This motor shaft drives a belt pulley, at up to 8,880 rpm and 1.9 N·m, or carries the thrust of a propeller that is screwed to the rear of the rotor. From the motor's mounting face inward, it runs in 8 mm bearings from 1.8 to 11.8 mm and from 44 to 48 mm. It then enters an aluminium cap with an 8.00 mm bore from 48.6 mm to a stop at 60 mm, where two opposite M3 set screws bear on it at 55.2 mm. A DIN 471 ring for 8 mm shafts, lying from 0.5 to 1.3 mm, retains it against 60 N. In front of the face, a pulley with an 8 mm bore needs at least 19 mm of shaft, and its belt pulls sideways with 250 N at 10.75 mm. The shaft is put in through the rear bearing. The shop makes 5,000 a year.

Bearings and pulleys slide on and off this shaft, so it needs a hard, accurate surface: 100Cr6, turned, milled, then hardened and ground.

Two diameters do the work. The running length is 7.99 mm and slides through the bearings and into the pulley. From 49.1 mm on it is 8.03 mm, for a 0.03 mm press fit in the cap. That seat lies behind the rear bearing, so it never has to pass through one.

The belt bends the shaft most at the first bearing: 250 N × 15.05 mm gives 75 MPa. The ring's groove, 7.6 mm in diameter and 0.9 mm wide, sees about 70 MPa before its notch effect. Both are low for this steel.

Two flats, 6 mm long and 3.5 mm from the axis, give the set screws a square seat. The shaft stands out 21.5 mm, and its tip is rounded to 0.8 mm to start a pulley.

The part in CadQuery (millimetres):

```python
"""Shaft."""

import cadquery as cq

EDGE = 0.3  # edge break and lead-in
LEAD_IN = 0.5
TUBE_END_Z = 48
FRONT_BEARING_Z = 1.8
WASHER_T = 0.5
END_PLAY = 0.08
NOSE_Z = TUBE_END_Z + WASHER_T + END_PLAY
SET_SCREW_Z = 55.2
SET_SCREW_ANGLES = (0, 180)  # opposite, so that the bell stays in balance
SHAFT_D = 7.99  # 8 g6: slides through the bearings and into a pulley
SHAFT_SEAT_D = 8.03  # press fit in the cap
SHAFT_OUT = 21.5
SHAFT_END_Z = 60
SHAFT_SEAT_Z = NOSE_Z + 0.5
SHAFT_TIP = 0.8
FLAT_R, FLAT_L = 3.5, 6
CLIP_T = 0.8
CLIP_GROOVE_D, CLIP_GROOVE_W = 7.6, 0.9
CLIP_Z = FRONT_BEARING_Z - WASHER_T - CLIP_T


r, seat_r, groove_r = SHAFT_D / 2, SHAFT_SEAT_D / 2, CLIP_GROOVE_D / 2
shaft = (
    cq.Workplane("XZ")
    .polyline([
        (0, -SHAFT_OUT), (r, -SHAFT_OUT), (r, CLIP_Z), (groove_r, CLIP_Z),
        (groove_r, CLIP_Z + CLIP_GROOVE_W), (r, CLIP_Z + CLIP_GROOVE_W),
        (r, SHAFT_SEAT_Z), (seat_r, SHAFT_SEAT_Z), (seat_r, SHAFT_END_Z - 2 * LEAD_IN),
        (seat_r - EDGE, SHAFT_END_Z), (0, SHAFT_END_Z),
    ])
    .close()
    .revolve(360, (0, 0, 0), (0, 1, 0))
    .faces("<Z").edges().fillet(SHAFT_TIP)
)

# flats for the set screws
flat = cq.Workplane("YZ", origin=(FLAT_R, 0, SET_SCREW_Z)).rect(SHAFT_D, FLAT_L).extrude(r)
for angle in SET_SCREW_ANGLES:
    shaft = shaft.cut(flat.rotate((0, 0, 0), (0, 0, 1), angle))

result = shaft
```
